The timer of a suction pool cleaner is a water-driven gear train, and you are designing its housing.

Datum: floor of the pocket it sits in, on the impeller's axis; x and y level, z up. The pocket is 4 mm deep and 57.7 x 29.7 mm, centred, with the corner between (−17, 15) and (−29, 3) cut off and all corners rounded to 3.85 mm. A hole in its floor, x 10 to 20, y −11.5 to −6.5, leads to suction. Clean water surrounds the case; its way in must face −x.

Two steel pins, 2 x 30 mm, stand at x = 0 and 13.8, on z = 1 and 2. The impeller is 21.2 mm across, with vanes from z = 2.6 to 7.2 and its hub's end at 6.2. Gears 22.4 mm across fill both axes, from z = 9.5 at x = 13.8 and from 12.9 at x = 0. A lid closes the case at z = 30; a part above stops it from lifting more than 0.3 mm.

Suction reaches 0.14 bar. If the train jams, the impeller must stall at 0.5 mN m or less. Grit under 1 mm gets in. 50,000 a year.

The stall limit sets the jet. A square of 2 x 2 mm, 6.6 mm off the axis, gives 2 × 14 kPa × 4 mm² × 0.6 × 6.6 mm = 0.44 mN m, taking 0.6 for a sharp-edged opening. It still passes 1 mm grit. A wider duct, 7.5 x 8 mm, feeds it through a solid block in the corner, so only the last 1.4 mm is narrow. One slide forms both.

Acetal is moulded with 2 mm walls. A duct of 6 x 6.5 mm would feed the jet too, but leave the block 3.5 mm thick under it and 3.7 mm beside it, where it may sink or leave voids. So the duct reaches out to y = 12.5 and down to z = 2, which leaves 2 mm under it and 2.2 mm beside it. The pocket's wall covers the lowest 2 mm of its mouth; the 7.5 x 6 mm above stay open, eleven times the jet's area. The case tapers toward its floor, so it drops into the pocket with under 0.2 mm of play a side. The lid, kept down from above, holds it there, so it needs no screws. The gears keep over 1 mm from the walls.

Each pin stands in a 5 mm pillar, in a hole 0.04 mm under its size that grips it over 5 mm. The pillars end 0.1 mm below the impeller's hub and the lowest gear, and carry them. The outlet, 10 x 5 mm, is over ten times the jet's area, so nearly all the suction acts at the jet.

The part in CadQuery (millimetres):

```python
"""Gearbox case. The floor of its pocket is at z = 51 here; x and y start from the impeller's axis."""

import math
import cadquery as cq

DRAFT = 0.7
FINE_DRAFT = 0.55
WALL = 3
GRIP = 0.08
FLOOR_Z = 48
TIMER_MODULE = 0.6
PINION_TEETH = 10
WHEEL_TEETH = 36
TIMER_PIN_D = 2
TIMER_PIN_Z = (52, 53)
TIMER_FIRST_Z = 60.5
GEARBOX_EDGE, GEARBOX_WALL, GEARBOX_TOP_Z = [(29, -15), (29, 15), (-17, 15), (-29, 3), (-29, -15)], 2, 81
GEARBOX_INLET = (5, 12.5, 53, 61)  # so wide and deep a duct leaves walls of about 2 mm under and beside it
GEARBOX_JET_X = -11.5
GEARBOX_OUTLET = (10, 20, -11.5, -6.5)
GEARBOX_JET = (5.6, 7.6, 55.1, 57.1)  # so small a jet stalls before the last teeth break
IMPELLER_HUB_Z = 57.2


def tan(degrees):
    return math.tan(math.radians(degrees))


def lean(height, draft=DRAFT):
    return abs(height) * tan(draft)


TRAY_FLOOR_Z = FLOOR_Z + WALL
TIMER_CENTRES = TIMER_MODULE * (PINION_TEETH + WHEEL_TEETH) / 2


def oblong(workplane, x0, x1, y0, y1):
    return workplane.moveTo((x0 + x1) / 2, (y0 + y1) / 2).rect(abs(x1 - x0), abs(y1 - y0))


def pin_seat(x, d, z0, z1):
    """A steel pin stands on z0 and is gripped over 5 mm; the rest of the hole leads it in."""
    grip = cq.Workplane(origin=(x, 0, z0)).circle((d - GRIP / 2) / 2).extrude(5)
    lead_in = cq.Workplane(origin=(x, 0, z0 + 5)).circle((d + 0.04) / 2).extrude(z1 - z0 - 5, taper=-FINE_DRAFT)
    return grip.union(lead_in)


def gearbox_edge(grow):
    """The outline at the top, its corners rounded to 4 mm before it grows."""
    return (
        cq.Workplane(origin=(0, 0, GEARBOX_TOP_Z))
        .polyline(GEARBOX_EDGE)
        .close()
        .offset2D(-4)
        .offset2D(4 + grow)
    )


floor = TRAY_FLOOR_Z + GEARBOX_WALL
y0, y1, z0, z1 = GEARBOX_INLET
block_top = z1 + 1.5

# leaves a solid block for the duct and the jet
block = oblong(cq.Workplane(origin=(0, 0, floor)), -30, GEARBOX_JET_X, y0 - 1.6, 16).extrude(block_top - floor, taper=DRAFT)
room = gearbox_edge(-GEARBOX_WALL).extrude(floor - GEARBOX_TOP_Z, taper=DRAFT).cut(block)
case = gearbox_edge(0).extrude(TRAY_FLOOR_Z - GEARBOX_TOP_Z, taper=DRAFT).cut(room)

# the inside corners of the room: all edges from its floor to the block's top, but for the three at the block's free corner
r = GEARBOX_WALL / 2
block_lean = lean(block_top - floor)
free_corner = cq.Vertex.makeVertex(GEARBOX_JET_X - block_lean, y0 - 1.6 + block_lean, block_top)
case = (
    case.edges()
    .filter(
        lambda e: floor - 0.1 < e.Center().z < block_top + 0.1
        and e.Length() > 3.5 * r
        and e.distance(free_corner) > 0.1
    )
    .fillet(r)
)

for x, top, pin_z in ((0, IMPELLER_HUB_Z, TIMER_PIN_Z[0]), (TIMER_CENTRES, TIMER_FIRST_Z, TIMER_PIN_Z[1])):
    post = cq.Workplane(origin=(x, 0, floor)).circle(5 / 2).extrude(top - 0.1 - floor, taper=DRAFT)
    case = case.union(post).cut(pin_seat(x, TIMER_PIN_D, pin_z, top))

duct_end = GEARBOX_JET_X - 1.4
duct = oblong(cq.Workplane("YZ", origin=(-29, 0, 0)), *GEARBOX_INLET).extrude(duct_end + 29, taper=FINE_DRAFT)
jet = oblong(cq.Workplane("YZ", origin=(duct_end, 0, 0)), *GEARBOX_JET).extrude(1.6, taper=FINE_DRAFT)
outlet = (
    oblong(cq.Workplane(origin=(0, 0, TRAY_FLOOR_Z)), *GEARBOX_OUTLET)
    .extrude(GEARBOX_WALL)
    .edges("|Z")
    .fillet(1)
)
case = case.cut(duct).cut(jet).cut(outlet)

result = case
```
